A short shaft in a robot's wrist takes power from a belt pulley to a mitre gear. Measure in mm along it from the apex of the gear's cone.

The gear has a Ø6 bore from 6.6 to 16, a Ø12 hub and an M3 set screw at 13. Two sealed bearings, 8 x 16 x 5, lie at 16.5 to 21.5 and 33.2 to 38.2; their inner rings are Ø10.6 outside, and slide in the housing by their outer rings. The housing's bore between them is Ø14. After a 0.5 shim comes the pulley, Ø8 bore, from 38.7 to 44.2, with two set screws at 41, a quarter turn apart. A cover lies at 46.

Peak torque is 0.48 N m at up to 6,000 rpm, and the teeth push with 71 N at 6.8. The wrist is greased. Quantity: 1,500 a year.

The gear end is the thinnest, so I check it first. The tooth force acts 9.2 mm from the shoulder: 71 x 9.2 = 650 N mm. On 5.5 mm, the size left by the flat, that is 40 MPa. C45 bears this easily without hardening.

The shaft is turned, then ground on its seats. Both bearings sit on 8.008 mm, 0.008 tight, since their inner rings turn with the shaft. Gear and pulley go on by hand, at 5.98 and 7.98 mm. Each has a flat 0.5 mm deep under a set screw, so that the screw can't slip round.

A collar 0.5 mm thick parts the gear from the first bearing. At 10.5 mm it touches only the inner ring. The shaft ends flush with the pulley, 1.8 mm under the cover.

The part in FreeCAD (millimetres):

```python
"""Cross shaft."""

import FreeCAD as App
import Part
from FreeCAD import Vector

TIGHT = 0.008
JOURNAL_PLAY = 0.02  # of a pulley or a mitre gear on its shaft
PULLEY_FLANGE = 1
NARROW_TEETH = 4.5
MITRE_BORE = 6
MITRE_BACK = 16
J5_SEAT = 35.2
FORK_THICK = 3  # the flanges in the forearm's fork
WRIST_TEETH = J5_SEAT + FORK_THICK + 0.5


def turned(profile):
    """Revolves a half section of (radius, z) corners about the z axis."""
    points = [Vector(r, 0, z) for r, z in profile]
    face = Part.Face(Part.makePolygon(points + points[:1]))
    return face.revolve(Vector(0, 0, 0), Vector(0, 0, 1), 360)


def flat(shaft, diameter, z0, z1):
    """Mills a flat on the +x side of a shaft."""
    x = flat_at(diameter)
    return shaft.cut(Part.makeBox(diameter - x, 2 * diameter, z1 - z0, Vector(x, -diameter, z0)))


def flat_at(diameter):
    return diameter / 2 - 0.5


MITRE_NOSE = 7.5


def cross_shaft_profile():
    edge = 0.3
    journal = (MITRE_BORE - JOURNAL_PLAY) / 2
    seat = (8 + TIGHT) / 2
    pulley = (8 - JOURNAL_PLAY) / 2
    top = WRIST_TEETH + NARROW_TEETH + PULLEY_FLANGE
    return [
        (0, MITRE_NOSE),
        (journal - edge, MITRE_NOSE),
        (journal, MITRE_NOSE + edge),
        (journal, MITRE_BACK),
        (10.5 / 2, MITRE_BACK),
        (10.5 / 2, MITRE_BACK + 0.5),
        (seat, MITRE_BACK + 0.5),
        (seat, WRIST_TEETH - 0.5),
        (pulley, WRIST_TEETH - 0.5),
        (pulley, top - edge),
        (pulley - edge, top),
        (0, top),
    ]


shaft = turned(cross_shaft_profile())
shaft = flat(shaft, MITRE_BORE, 0, MITRE_BACK)
shaft = flat(shaft, 8, WRIST_TEETH, 60)

result = shaft
Part.show(result)
```
